Under a toy quadcopter hangs a camera ball, 50 mm across and about 25 g, that the owner tilts by hand through 45°. The cradle carries it from four rubber dampers. Datum is the ball's centre, with the tilt axis along x. The dampers' 5 mm necks grip a 1.6 mm plate at (±19.5, ±20), and the plate they hang from is 39.5 mm up; between the two plates the dampers are 9.4 mm high. The ball ends in flat faces at x = ±24.6. On each sits a 2 mm foam washer, to be squeezed by 30%, and a sleeve 4 mm across and 3 mm long, on which the pivot screw seats with a washer 5 mm across. A lug on top of the ball, 4.4 mm wide and 6 mm long, reaches 33.3 mm from the centre and swings 22.5° to each side of vertical; it should end the travel. Landings reach 5 g. Make 50,000 a year.

The tilt has to hold by friction alone, so the gap at the foam matters most. Squeezing 2 mm by 30% leaves 1.4 mm, which puts the ears' inner faces at 26 mm. The 3 mm sleeve then leaves 1.6 mm for the ear. The screw tightens on the sleeve, and its washer laps over the ear's hole and holds the ear in against the foam, so the squeeze does not depend on the owner's hand.

ABS is stiff enough for a 25 g camera, which pulls with only 1.2 N at 5 g. The ears are 30 mm wide at the plate and round off to an 8 mm radius at the pivot. They thicken toward the plate, which adds strength and gives the mould its draft.

The plate lies 28.5 mm above the centre, 3.5 mm clear of the ball. A slot 5.6 mm wide and 31 mm long lets the lug through, and its ends stop the tilt at both limits. Slides in the mould form the two 4.2 mm pivot holes.

CAD program (OpenSCAD, mm):

```openscad
// Camera cradle. The ball's centre lies at x = y = 0, z = 61; z points up.

$fn = 96;

CORE_DRAFT = 0.6;  // degrees, on the ears' faces
CAMERA_Z = 61;
TILT = 45;
DAMPER_GRID = [39, 40];
DAMPER_NECK = 5;
CRADLE_FOOT = 89.5;
PLATE = 1.6;
EAR_X = 26;
EAR_WALL = 1.6;
EAR_R = 8;
EAR_HALF = 15;
PIVOT_HOLE = 4.2;
LUG_R = 33.3;
LUG_HALF = 3;
LUG_SIDE = 2.2;
CORNERS = [[1, 1], [-1, 1], [-1, -1], [1, -1]];
eps = 0.01;

module dampers() {
    for (c = CORNERS)
        translate([c.x * DAMPER_GRID.x / 2, c.y * DAMPER_GRID.y / 2])
            children();
}

module damper_plate() {
    difference() {
        union() {
            square([DAMPER_GRID.x, DAMPER_GRID.y + 6], center = true);
            square([DAMPER_GRID.x + 4, DAMPER_GRID.y], center = true);
            dampers() circle(r = 6);
        }
        dampers() circle(d = DAMPER_NECK);
    }
}

// An ear seen along x, drawn as [y, z].
module ear_profile() {
    difference() {
        union() {
            polygon([
                [EAR_R, CAMERA_Z],
                [EAR_HALF, CRADLE_FOOT],
                [EAR_HALF, CRADLE_FOOT + eps],
                [-EAR_HALF, CRADLE_FOOT + eps],
                [-EAR_HALF, CRADLE_FOOT],
                [-EAR_R, CAMERA_Z]
            ]);
            translate([0, CAMERA_Z]) circle(r = EAR_R);
        }
        translate([0, CAMERA_Z]) circle(d = PIVOT_HOLE);
    }
}

// The ear's drafted wall, drawn as [x, z]; EAR_WALL thick at the pivot.
module ear_wall() {
    tip = CAMERA_Z - EAR_R - 1;
    wedge = (CRADLE_FOOT - CAMERA_Z) * tan(CORE_DRAFT);
    taper = (CAMERA_Z - tip) * tan(CORE_DRAFT);
    polygon([
        [EAR_X + taper, tip],
        [EAR_X + EAR_WALL - taper, tip],
        [EAR_X + EAR_WALL + wedge, CRADLE_FOOT],
        [EAR_X + EAR_WALL + wedge, CRADLE_FOOT + eps],
        [EAR_X - wedge, CRADLE_FOOT + eps],
        [EAR_X - wedge, CRADLE_FOOT]
    ]);
}

module ears() {
    intersection() {
        rotate([90, 0, 90])
            linear_extrude(2 * (EAR_X + 5), center = true)
                ear_profile();
        rotate([90, 0, 0])
            linear_extrude(40, center = true)
                for (s = [0, 1])
                    mirror([s, 0]) ear_wall();
    }
}

module camera_cradle() {
    lean = TILT / 2;
    reach = LUG_R * sin(lean) + LUG_HALF * cos(lean);
    translate([0, 0, CRADLE_FOOT])
        linear_extrude(PLATE)
            difference() {
                union() {
                    damper_plate();
                    square([2 * (EAR_X + EAR_WALL + 0.3), 2 * EAR_HALF], center = true);
                }
                square([2 * (LUG_SIDE + 0.6), 2 * reach], center = true);  // ends the tilt
            }
    ears();
}

camera_cradle();
```
